The cargo box of a medical drone hangs from its top. Design that top. The datum is the centre of the box's upper face.
- Four M4 bolts come down from the carrier at x = ±83 and y = ±58 mm. Their nuts can't be reached once the box is lined.
- The box is 220 mm wide. Thin side panels hang from the long edges, starting 12 mm below the top. End frames begin about 177 mm from the centre. All are bonded on.
- A 4 mm wire lashing rail stands in the top at x = ±150, y = 96 mm.
- A flat foam lining is bonded underneath, with its top 11 mm below the datum.
- Box and cargo weigh 11.5 kg and pull with 1.6 g in a full-thrust climb, about 180 N in all.
- No rain may get in. 40 a year.

Bosses, ribs and lapped edges in one light piece, forty times a year, suit nylon powder printing.

The roof is 3 mm thick. The sides pull down 50 mm outside the bolts, so a 4 mm rib crosses the box at each pair and reaches 11 mm below the top. One rib end takes 45 N × 50 mm / 81 mm³ = 28 MPa without help from the roof skin beside it, against about 48 for PA12. The lining rests against the same ribs.

Each bolt has a 16 mm boss with a hexagonal pocket, which holds the nut against turning. The nut is bedded in sealant to keep rain out.

All edges are stepped. At the ends the outer half of the wall laps about 6 mm over the frames, and the long edges have a ledge of the same width for the panels. Blind holes 9 mm deep take the lashing rail. A thin rib near the mouth closes off the room above the lining.

The part in CadQuery (millimetres):

```python
"""Box roof."""

import math
import cadquery as cq

CLEAR = {2.9: 3.2, 3: 3.4, 4: 4.5}
GLUE = 0.2  # on the diameter of a bonded socket
RAIL_X = 72
SADDLE_Y, SADDLE_BOLT = 58, 11
BOX_Y, BOX_WALL, BOX_EDGE = 110, 3, 7
BOX_MOUTH = -183
PANEL_X, PANEL_TOP, PANEL_T, PANEL_LAP = 177, 12, 1.5, 6
ROOF_RIB = 8
BOX_NUT = 3.5
LINER_FROM = BOX_MOUTH + BOX_WALL
LINER_TOP = BOX_WALL + ROOF_RIB
CAM_ROOM = 11
LASHING_X = 150
LASHING_Y = 96
LASHING_D = 4
LASHING_SEAT = 9
BOTH = (-1, 1)

NUTS = {3: (5.5, 2.4, 4), 4: (7, 3.2, 5)}
SADDLE_BOLTS = [(sx * (RAIL_X + SADDLE_BOLT), sy * SADDLE_Y) for sx in BOTH for sy in BOTH]
LASHINGS = [(s * LASHING_X, LASHING_Y) for s in BOTH]


def box_top(x, inset, bottom):
    """The top of the box from -x to x, inset from the outside, down to the given depth."""
    return (
        cq.Workplane("XY", origin=(0, 0, -bottom))
        .box(2 * x, 2 * (BOX_Y - inset), bottom - inset, centered=(True, True, False))
        .edges("|X and >Z")
        .fillet(BOX_EDGE + 1 - inset)
    )


def rib(x, thick):
    """A rib across the roof, let into the roof and both sides."""
    return cq.Workplane("XY", origin=(x, 0, -LINER_TOP)).box(
        thick, 2 * (BOX_Y - BOX_WALL + 0.5), ROOF_RIB + 0.4, centered=(True, True, False)
    )


# outer half, which laps over both end frames
lap_x = PANEL_X + 0.3 - GLUE / 2
lap = box_top(lap_x, 0, PANEL_TOP - 0.3).cut(
    box_top(lap_x + 1, PANEL_T - GLUE / 2, PANEL_TOP + PANEL_LAP + 1)
)

# full wall between the end frames, with the rebates for the side panels
wall_x = PANEL_X - PANEL_LAP
wall = (
    box_top(wall_x, 0, PANEL_TOP - 0.3)
    .union(box_top(wall_x, PANEL_T, PANEL_TOP + PANEL_LAP))
    .cut(box_top(wall_x + 1, BOX_WALL, PANEL_TOP + PANEL_LAP + 1))
)
roof = wall.union(lap)

# ribs under the hangers
for s in BOTH:
    roof = roof.union(rib(s * (RAIL_X + SADDLE_BOLT), 4))

# rib that shuts off the room over the roof's liner
roof = roof.union(rib(LINER_FROM + CAM_ROOM + 1.75, 1.5))

# bosses for the lashing rail and the hangers
under = cq.Workplane("XY", origin=(0, 0, -LINER_TOP))
roof = roof.union(under.pushPoints(LASHINGS).circle(10 / 2).extrude(LINER_TOP - 1))
roof = roof.union(under.pushPoints(SADDLE_BOLTS).circle(16 / 2).extrude(LINER_TOP - 1))

# sockets of the lashing rail
roof = roof.cut(
    cq.Workplane("XY", origin=(0, 0, -LASHING_SEAT))
    .pushPoints(LASHINGS)
    .circle((LASHING_D + GLUE) / 2)
    .extrude(LASHING_SEAT + 1)
)

# bolt holes and nut pockets of the hangers
roof = roof.cut(
    cq.Workplane("XY", origin=(0, 0, -LINER_TOP - 1))
    .pushPoints(SADDLE_BOLTS)
    .circle(CLEAR[4] / 2)
    .extrude(LINER_TOP + 2)
)
roof = roof.cut(
    cq.Workplane("XY", origin=(0, 0, -BOX_NUT))
    .pushPoints(SADDLE_BOLTS)
    .polygon(6, (NUTS[4][0] + 0.3) / math.cos(math.radians(30)))
    .extrude(-ROOF_RIB)
)

result = roof
```
